This lever carries a circuit breaker's toggle. Latched, it stands still; released, it rises 23.5° and lets the toggle fold. Positions are (toward the line end, up) from its pivot, latched.

- Pivot: a fixed 4 mm pin.
- Toggle pivot: 3.2 mm shaft at (-8.4, 17.7), between two links 2.2 mm apart.
- Knee pin, 4 mm, passing through the cradle's plane: from (-20.0, 3.3) folded to (-9.0, -0.8) closed, where the cradle must stop it.
- Latch: a steel edge bearing down at (-33.6, 7). The springs press the cradle against it with up to 344 × 17.6 / 33.6 = 180 N.
- Reset pin on the handle, 4 mm: at (-24.3, 22.2) with the handle at OFF. Moving away from the line end, it must push the cradle down, to 3° below latched.
- Tripped stop: frame floor 4 mm below the pivot, 9.4 mm toward the line end.
- Window in that floor, under the cradle: 7.6 mm wide, from -39.9 to 6.9 toward the line end. Below it the deck lies 5.5 mm under the pivot.
- Guides either side, 2.4 mm apart.
- Greased, for the breaker's whole endurance.
- 100,000 a year.

Every contact lies in one plane, so the cradle is a flat blank whose outline does all the work. At 2 mm it runs between the links with 0.1 mm on each side.

- **Nose.** Its top meets the latch edge. 180 N over 2 mm is 90 N per mm, on a corner that must stay sharp. Hence 16MnCr5, case hardened 0.3 mm deep to 58 HRC over a tough core. Its flank is an arc that holds the latch back while the cradle is up.
- **Arch.** The middle rises over the knee pin's path. The arch ends in an upright edge 7 mm from the pivot, which stops the pin in the closed position.
- **Horn.** It stands beside the reset pin, touching it at OFF. The handle pushes it to reset, and after a trip it holds the handle between ON and OFF.
- **Tail.** Behind the pivot, it lands on the frame floor at 23.5°.

The holes are 0.15 mm over their shafts. It is pierced, blanked, hardened and zinc plated, then baked at about 190 °C within a few hours, because hydrogen from the plating can crack so hard a case.

The part in CadQuery (millimetres):

```python
"""Cradle, latched. Its pivot is at y = 4.6, z = 57, not at the origin; +y is toward the line end, +z is up."""

from math import acos, asin, atan2, cos, degrees, radians, sin
import cadquery as cq

FLOOR = 3
ROOF = 43
DECK = 51.5
AXIS = cq.Vector(3.5, (FLOOR + ROOF) / 2)
OPEN, WIPE = 30, 8  # degrees of the crossbar before and after the tips touch; the pins' play takes half of the wipe
SHEET = 1.5
CRADLE_T = 2
PIN_D = 4
PLAY = 0.15
PIVOT, CRADLE, ELBOW = cq.Vector(-6, 60), cq.Vector(4.6, 57), cq.Vector(-3.8, 74.7)
NOSE = cq.Vector(-29, 64)
UPPER_LINK, LOWER_LINK, PAST_CENTRE = 18.5, 33.26, 0.3
LEAN = 16
TRIP = 23.5
RESET_ON_YOKE = cq.Vector(-7.9, 22.2)
RIVET_D = 3.2


def turned(point, angle, about=cq.Vector(0, 0, 0)):
    arm, a = cq.Vector(point) - about, radians(angle)
    return about + cq.Vector(arm.x * cos(a) - arm.y * sin(a), arm.x * sin(a) + arm.y * cos(a))


def heading(v):
    return degrees(atan2(v.y, v.x))


def folded(elbow):
    """The heading of the upper links while the crossbar is open."""
    reach = (DRIVE - elbow).Length
    return heading(DRIVE - elbow) - degrees(acos((UPPER_LINK**2 + reach**2 - LOWER_LINK**2) / (2 * UPPER_LINK * reach)))


CRANK = turned((-9.7, 0), -8)
DRIVE = AXIS + turned(CRANK, -OPEN)
KNEE = ELBOW + turned((UPPER_LINK, 0), folded(ELBOW))
THROW = heading(AXIS + turned(CRANK, WIPE) - ELBOW) + degrees(asin(PAST_CENTRE / UPPER_LINK)) - folded(ELBOW)
RESET_PIN = PIVOT + turned(RESET_ON_YOKE, LEAN)


def outline(*corners):
    """A face from corners (u, v) or (u, v, radius)."""
    points = [c[:2] for c in corners]
    s = cq.Sketch().polygon(points + points[:1])
    for c in corners:
        if len(c) > 2:
            s = s.reset().vertices(cq.selectors.NearestToPointSelector((c[0], c[1], 0))).fillet(c[2])
    return s.reset()


def side():
    """The plane of the cradle's back face."""
    return cq.Workplane("YZ", origin=(-CRADLE_T / 2, 0, 0))


def disc(centre, d):
    return side().moveTo(centre.x, centre.y).circle(d / 2).extrude(CRADLE_T)


tail = turned((14, DECK + SHEET), TRIP, CRADLE)  # lands on the frame when tripped
stop = turned(KNEE, THROW, ELBOW).x + PIN_D / 2
horn, flank = RESET_PIN.x - PIN_D / 2, CRADLE + cq.Vector(0, -1)  # flank: centre of the arc under the nose, which holds the latch back until reset

nose = (
    side()
    .polyline([(-33, NOSE.y), (-33, 53.7), (-25, 53.7), (-25, NOSE.y)])
    .close()
    .extrude(CRADLE_T)
    .intersect(disc(flank, 2 * (NOSE - flank).Length))
)
profile = outline(
    (tail.x, tail.y), (tail.x, 60.5, 1), (8, 65, 3), (ELBOW.x + 3.4, ELBOW.y + 1), (ELBOW.x - 2, ELBOW.y + 2),
    (horn, 71.5, 1.8), (horn, 80.5, 0.6), (horn - 2.4, 80.5, 1),
    (NOSE.x + 2.6, 72, 3), (NOSE.x + 2.6, 53.7), (-20.5, 53.7, 1), (-20.5, 64.5, 2.5),
    (stop, 60.5, 1.5), (stop, 52.7, 0.6), (8.4, 52.7, 3), (10, 57, 1.5),
)

result = (
    side()
    .placeSketch(profile)
    .extrude(CRADLE_T)
    .union(nose)
    .union(disc(ELBOW, 2 * 3.7))
    .cut(disc(CRADLE, PIN_D + PLAY))
    .cut(disc(ELBOW, RIVET_D + PLAY))
)
```
